- A sheet-metal hood covers a cable slot on a robot's turret. This part shuts one end of it and lets four motor leads out through the top, keeping grinding dust and spatter out.
- Hood: 58 mm wide and 36 high inside, 1.5 thick. Its top has a window 44 × 16 with 5 mm corners, centred 14 from the hood's end. The hood is screwed down over this part. At the deck its sides turn outward into brims, with a radius of 3.8 on the inside; the brims lie on sealant.
- Datum: window centre, x across the hood.
- Leads, upright: 6 mm at x −17, 12 at −6, 6 at 5, 10 at 15. They come up from the slot, 55 wide, which ends 9 past the datum toward the hood's end.
- The leads flex slightly and must not chafe on the window's edge. Some grease is about.
- 3000 a year.

It has to seal against sheet metal, a deck and four leads at once, so it is one moulded rubber block. NBR stands the grease.

At its foot the block is 0.6 mm wider than the hood, and it is 0.3 taller, so the hood's own screws squeeze it tight. Along the two sides of its foot the block alone doesn't seal: the hood curves away into its brims there and leaves a tapering gap, 3.5 mm wide at the deck, that would let dust in. So a 3 mm bead of the brims' sealant is laid on the deck along both sides, over the block's whole length, before the hood goes on. Its section is 7 mm² against the gap's 2.3, so it fills the gap, and the rest spreads under the brims. A collar, 0.6 larger than the window each way, fills it and stands 1.2 mm above the sheet once squeezed, so no lead touches a cut edge. The lead holes are 0.3 under size, with at least 2 mm of rubber between them.

From below the block is hollow, 48 × 18 mm at its mouth. The leads can gather there from the slot, and the rubber cures more evenly: about 5 mm in the walls and 10 in the roof with its collar. At 28 mm long, its outer wall lands on the deck beyond the slot's end. It is pressed in a two-part mould.

The part in CadQuery (millimetres):

```python
"""Hood grommet. The hood squeezes it onto the deck, and its window squeezes the collar round the four motor leads. A knife slit to each hole is left off, and so is the bead of sealant along both sides of the foot.
The origin is on the deck, straight below the window's centre; Z is up"""

import cadquery as cq

RUBBER_GRIP = 0.3
CHANNEL = (58, 36)
GROMMET_HOLES = {"shoulder encoder": (-17, 6), "shoulder power and brake": (-6, 12), "turn encoder": (5, 6), "turn power and brake": (15, 10)}
GROMMET_LENGTH, GROMMET_COLLAR, GROMMET_WALL = 28, (44, 16), 5  # the rubber block in the hood's left end


def panel(w, h, r, grow=0):
    return cq.Sketch().rect(w + 2 * grow, h + 2 * grow).vertices().fillet(r + grow)


def drafted(w, h, r, top, edge, grow, slope):
    """The panel on the deck, drawn in by the slope toward the top, where its edge is rounded."""
    foot = panel(w, h, r, grow)
    head = panel(w, h, r, grow - slope * top).moved(cq.Location((0, 0, top)))
    return cq.Workplane("XY").placeSketch(foot, head).loft(ruled=True).faces(">Z").edges().fillet(edge)


height = CHANNEL[1] + RUBBER_GRIP
ceiling = CHANNEL[1] - GROMMET_WALL - 2

block = drafted(CHANNEL[0], GROMMET_LENGTH, 3.5, height, edge=2.5, grow=RUBBER_GRIP, slope=0.008)
collar = (
    cq.Workplane("XY", origin=(0, 0, height))
    .placeSketch(panel(*GROMMET_COLLAR, 5, RUBBER_GRIP))
    .extrude(CHANNEL[1] + 3 - height)
)
room = drafted(CHANNEL[0], GROMMET_LENGTH, 2 * GROMMET_WALL, ceiling, edge=2, grow=-GROMMET_WALL, slope=0.01)

grommet = block.union(collar).cut(room)
for x, d in GROMMET_HOLES.values():
    grommet = grommet.cut(cq.Workplane("XY").center(x, 0).circle((d - RUBBER_GRIP) / 2).extrude(CHANNEL[1] + 3))

result = grommet
```
